At each end of a chiller's floor tray, a cross-member takes the machine's weight to two swivel castors.
- The tray is 3 mm steel, open below, 704 mm wide and 42 mm deep inside. Its folds have an inside radius of 3 mm.
- Castor stems are M12, 620 mm apart, symmetrical about mid-width and 33 mm from the inside of the tray's end. Their weld nuts, 19 mm across flats and 10 mm high, sit on the member, under the tray's deck.
- The castors' mounting faces lie level with the tray's lower edge.
- The wheel trails its stem by 40 mm in any direction.
- On a sill, two castors on a diagonal may carry a full machine of 278 kg: 139 kg each.
- Wet workshop floors.
- Needed: 800 a year.

A castor can push up with 139 × 9.81 = 1,364 N, and its stem stands 42 mm from the tray's side. With the wheel trailing inward the lever is 82 mm, so the member must take 112 N·m. I fold it from 3 mm galvanised steel as a channel 66 mm wide, open toward the deck. At its weakest section, through the 13 mm stem hole, that gives about 50 MPa.

All four edges are folded up. The channel can then be welded to the tray's end and both sides, and the load passes straight into them instead of bending the deck.

The inner wall is 42 mm high and meets the deck. The other three stop at 39 mm, because they stand in the tray's folds, where a full-height edge would ride on the 3 mm radius and hold the channel off its seat.

The deck closes the channel, and no spanner reaches the castors' nuts any more. They are therefore welded to it before it goes into the tray.

It is painted after welding, together with the tray.

CAD program (FreeCAD, mm):

```python
"""Castor channel. Welded to the deck, to its end and to both its sides, whose load it takes down to the castors

The castor stems stand on x = 0, and the inside of the tray's end is x = 33; z = 0 is the tray's lower edge, and the deck lies above.
"""

import math

import FreeCAD as App
import Part
from FreeCAD import Vector


def corners(a, b):
    return [(i * a / 2, k * b / 2) for i in (-1, 1) for k in (-1, 1)]


CLEAR_M12 = 13
LENGTH = 940
WIDTH = 710
END, SIDE = LENGTH / 2, WIDTH / 2
BASE_T = 3
BASE_H = 45
CASTORS = corners(868, 620)


def folded(t, span, run, left, right):
    """A sheet on z = 0, along y, with a flange folded up on either side, bent to an inside radius of one thickness."""
    y = -run / 2
    x = span / 2
    c = x - 2 * t  # centre of the bend, at z = 2 * t
    k = math.sqrt(0.5)

    def line(a, b):
        return Part.LineSegment(Vector(a[0], y, a[1]), Vector(b[0], y, b[1])).toShape()

    def bend(a, m, b):
        return Part.Arc(Vector(a[0], y, a[1]), Vector(m[0], y, m[1]), Vector(b[0], y, b[1])).toShape()

    outer, inner = 2 * t * k, t * k
    wire = Part.Wire([
        line((-x, left), (-x, 2 * t)),
        bend((-x, 2 * t), (-c - outer, 2 * t - outer), (-c, 0)),
        line((-c, 0), (c, 0)),
        bend((c, 0), (c + outer, 2 * t - outer), (x, 2 * t)),
        line((x, 2 * t), (x, right)),
        line((x, right), (x - t, right)),
        line((x - t, right), (x - t, 2 * t)),
        bend((x - t, 2 * t), (c + inner, 2 * t - inner), (c, t)),
        line((c, t), (-c, t)),
        bend((-c, t), (-c - inner, 2 * t - inner), (t - x, 2 * t)),
        line((t - x, 2 * t), (t - x, left)),
        line((t - x, left), (-x, left)),
    ])
    return Part.Face(wire).extrude(Vector(0, run, 0))


half, high, end = END - BASE_T - CASTORS[-1][0], BASE_H - BASE_T, SIDE - BASE_T
low = high - BASE_T

# The flanges stop short of the corners by the size of a bend
sides = folded(BASE_T, 2 * half, 2 * end - 4 * BASE_T, high, low)
ends = folded(BASE_T, 2 * end, 2 * half - 4 * BASE_T, low, low).rotated(Vector(0, 0, 0), Vector(0, 0, 1), 90)
p = sides.fuse(ends).removeSplitter()

for _, y in CASTORS[:2]:
    p = p.cut(Part.makeCylinder(CLEAR_M12 / 2, 10, Vector(0, y, -5)))

result = p
Part.show(result)
```
